- Job: close the top of a drone's power bay, ahead of the batteries, against rain and fingers.
- Datum: the plane of the frame's top; x forward from the frame's centre, y from the centreline.
- Side beams: top flanges from y = 175 to 205 on both sides, with M4 threads at x = 140 and 245, y = ±187.
- Front: a plastic tongue lies level with the beams over a crossbeam. M4 threads under it at x = 311.5, y = ±40 and ±120. The nose cover rises from x = 317.
- Rear: a bulkhead stands up through the plane, its front face at x = 83. It does so only from y = -152 to 152; beyond that its top lies 14 mm below the plane.
- Two battery sockets also stand up through it, from the bulkhead to x = 130, between 39 and 119 mm either side of the centreline. Their front faces start level with the plane. The batteries plugged into them overhang to x = 164, between 7 and 151 mm either side of the centreline, about 50 mm above the plane.
- Live lugs lie 40 mm below the plane.
- Load: a hand, 50 N. Outdoors, -20 to 45 °C.
- 60 a year.

This is a flat lid with awkward neighbours at its rear edge, so a laser-cut sheet does it, with two small tabs bent down at the rear. I use 5052, anodised for the weather, and round the outer corners because hands will handle it.

The plate runs from x = 85 to 316 and is 400 mm wide. That leaves 2 mm to the bulkhead and 1 mm to the nose. Two notches, 90 mm wide and reaching to x = 137, clear the sockets by 5 mm at the sides and 7 mm in front. The batteries overhang these gaps and keep falling rain out.

Beyond the bulkhead's ends a flat sheet would leave a hole under each rear corner, 23 mm wide and 14 mm high, and a finger would fit through. So a tab 20 mm wide is bent down into each hole, to 12 mm below the plane. That leaves 1.5 mm at either side of it and 2 mm underneath. The tabs stand out 5 mm behind the rear edge, so that the bends need no slots in the plate, and pass the bulkhead's ends.

Thickness follows from the hand. Taken as a 179 mm wide strip resting on the beams alone, 350 mm apart, 1.21 mm sheet would sag 24 mm under 50 N. The live lugs are 40 mm down, so it wouldn't touch them. But the edge beside the sockets would sink about 22 mm, which opens the 7 mm gap there to about 23 mm and lets a finger through to the lugs. So the sheet is 2 mm: it sags 5 mm, and the gap stays under 9 mm.

Eight 4.5 mm holes take the M4 screws. The front four also clamp the tongue.

CAD program (build123d, mm):

```python
"""Bay cover."""

from functools import cache
from build123d import *

SIDES = (-1, 1)
X, Y, Z = Vector(1, 0, 0), Vector(0, 1, 0), Vector(0, 0, 1)
CLEAR = {3: 3.4, 4: 4.5, 5: 5.5, 6: 6.6}  # ISO 273 clearance holes
FLANGE_Y = 187
HINGE_X = 292
PORTS = [(x * 19.5, z * 24) for x in SIDES for z in SIDES]  # M6 screw ports of the extrusion
COVER_SCREW_X = (140, 245)
COVER_SHEET = 2  # stiff enough to keep fingers out beside the sockets
TAB_X, TAB_Y, TAB_DEPTH, BEND_R = 80, (153.5, 173.5), 12, 2


def outline(plane, corners):
    """A polygon; a corner with a third number is rounded to that radius."""
    with BuildSketch(plane, mode=Mode.PRIVATE) as sketch:
        turn = sum(a[0] * b[1] - b[0] * a[1] for a, b in zip(corners, [*corners[1:], corners[0]]))
        Polygon(*[corner[:2] for corner in corners[::1 if turn > 0 else -1]], align=None)
        for u, v, radius in (corner for corner in corners if len(corner) == 3):
            fillet(sketch.vertices().sort_by_distance((u, v, 0))[0], radius)
    return sketch.sketch


def square_to(axis, station):
    """A sketch plane across an axis; its coordinates are y z, x z or x y."""
    return {"x": Plane.YZ.offset(station), "y": Plane.XZ.offset(-station), "z": Plane.XY.offset(station)}[axis]


def prism(axis, span, corners, mode=Mode.ADD):
    extrude(outline(square_to(axis, min(span)), corners), abs(span[1] - span[0]), dir={"x": X, "y": Y, "z": Z}[axis], mode=mode)


def mirrored(corners):
    """Closes half an outline about its first axis."""
    return [*corners, *[(u, -v, *radius) for u, v, *radius in reversed(corners)]]


COVER_SCREWS = [(x, side * FLANGE_Y) for x in COVER_SCREW_X for side in SIDES]
TONGUE_SCREWS = [(HINGE_X + PORTS[-1][0], y) for y in range(-120, 121, 80)]


@cache
def make_bay_cover():
    with BuildPart() as cover:
        prism("z", (0, COVER_SHEET), mirrored([(85, 34, 2), (137, 34, 12), (137, 124, 12), (85, 124, 2), (85, 200, 5), (316, 200, 5)]))
        inside = TAB_X + COVER_SHEET
        for side in SIDES:  # bent tabs close the holes beyond the bulkhead's ends
            prism("y", [side * y for y in TAB_Y], [(90, COVER_SHEET), (TAB_X, COVER_SHEET, BEND_R + COVER_SHEET), (TAB_X, -TAB_DEPTH),
                                                   (inside, -TAB_DEPTH), (inside, 0, BEND_R), (90, 0)])
        with Locations(*COVER_SCREWS, *TONGUE_SCREWS):
            Hole(CLEAR[4] / 2)
    return cover.part


result = make_bay_cover()
```
